A robot track's gear drive hangs below its carriage deck, and this piece joins the two. Datum: the pinion's axis along the track (y) and the bed's centre line (x), in mm. Below lie the deck's M10 threads at x 15 and 170, y ±135, and its 8 mm dowels at (25, −95) and (135, 95). The hanger's top edge, 20 thick at x 105, has M10 threads at y ±80 and ±120 and dowels at ±100. The drive must be raised in fine steps to set the gear mesh, which is watched through a 120 mm opening in the deck at (110, 0). Shims round the four deck screws, nominally 3 thick, then fill the gap between deck and piece. The deck ends at y −160, and a stop stands at y +160. The rack pushes with 6.0 kN along y and, as its teeth are helical, 2.1 kN across (toward −x when the push is toward +y), at x 158, 78 mm below. One per track, 120 a year.

The piece spans the space between deck edge and stop: 320 mm long, so its end bears on the stop, and 210 mm wide to take in all the screws. A 120 mm hole repeats the deck's opening, so the mesh stays in view.

It is S235, 20 mm thick. Eight counterbores, 11 mm deep, sink the M10 heads and leave 9 mm under them. Four M10 threads, two near each long edge, take jack screws that push on the deck and raise the drive evenly.

Four reamed holes of 8.03 mm slip over the dowels. If the two deck dowels alone carry the 6.0 kN, its twist and the 2.1 kN across, the harder loaded one takes about 5.0 kN and shears at 5,000 / 50 = 100 MPa. The slip fit lets them be driven through into the deck once the mesh is set.

The hanger stands square only if this plate is flat, so the blank is plasma-cut with stock and milled all over.

The model, in build123d:

```python
"""Drive plate. The origin is the middle of its underside, 80 mm (DRIVE_X) from the bed's centre line and level with the pinion's axis along y; z points up."""

from build123d import *

CLEAR = {4: 4.5, 6: 6.6, 8: 9, 10: 11, 12: 13.5, 16: 17.5, 20: 24}
COUNTERBORE = {8: (15, 9), 10: (18, 11)}
DOWEL_SLIP = 8.03
PLATE_R = 5  # corners of cut plates
PINION_Y = 4560
REDUCER_X = 95
DRIVE_W, DRIVE_L, DRIVE_T, DRIVE_X = 210, 320, 20, 80
SIGHT_D, SIGHT_X = 120, 110  # the opening over the mesh
DRIVE_SCREW_XS, DRIVE_SCREW_Y = (15, 170), 135
JACKS = ((-10, -145), (-10, 145), (165, -95), (165, 95))
DRIVE_PINS = ((25, -95), (135, 95))
HANGER_T = 20
HANGER_X = REDUCER_X + HANGER_T / 2
HANGER_SCREW_YS = (-120, -80, 80, 120)
HANGER_PIN_YS = (-100, 100)
SIDES = (-1, 1)
DRIVE_SCREWS = [(x, PINION_Y + e * DRIVE_SCREW_Y) for x in DRIVE_SCREW_XS for e in SIDES]
DRIVE_PLATE_PINS = [(x - DRIVE_X, y) for x, y in DRIVE_PINS] + [(HANGER_X - DRIVE_X, y) for y in HANGER_PIN_YS]
DRIVE_PLATE_HOLES = [(x - DRIVE_X, y - PINION_Y) for x, y in DRIVE_SCREWS] + [(HANGER_X - DRIVE_X, y) for y in HANGER_SCREW_YS]

with BuildPart() as plate:
    with BuildSketch():
        RectangleRounded(DRIVE_W, DRIVE_L, PLATE_R)
        with Locations((SIGHT_X - DRIVE_X, 0)):
            Circle(SIGHT_D / 2, mode=Mode.SUBTRACT)
    extrude(amount=DRIVE_T)
    with Locations(*[(x, y, DRIVE_T) for x, y in DRIVE_PLATE_HOLES]):
        CounterBoreHole(CLEAR[10] / 2, COUNTERBORE[10][0] / 2, COUNTERBORE[10][1])
    with Locations(*DRIVE_PLATE_PINS):
        Hole(DOWEL_SLIP / 2)
    with Locations(*[(x - DRIVE_X, y) for x, y in JACKS]):
        Hole(10 / 2)

result = plate.part
```
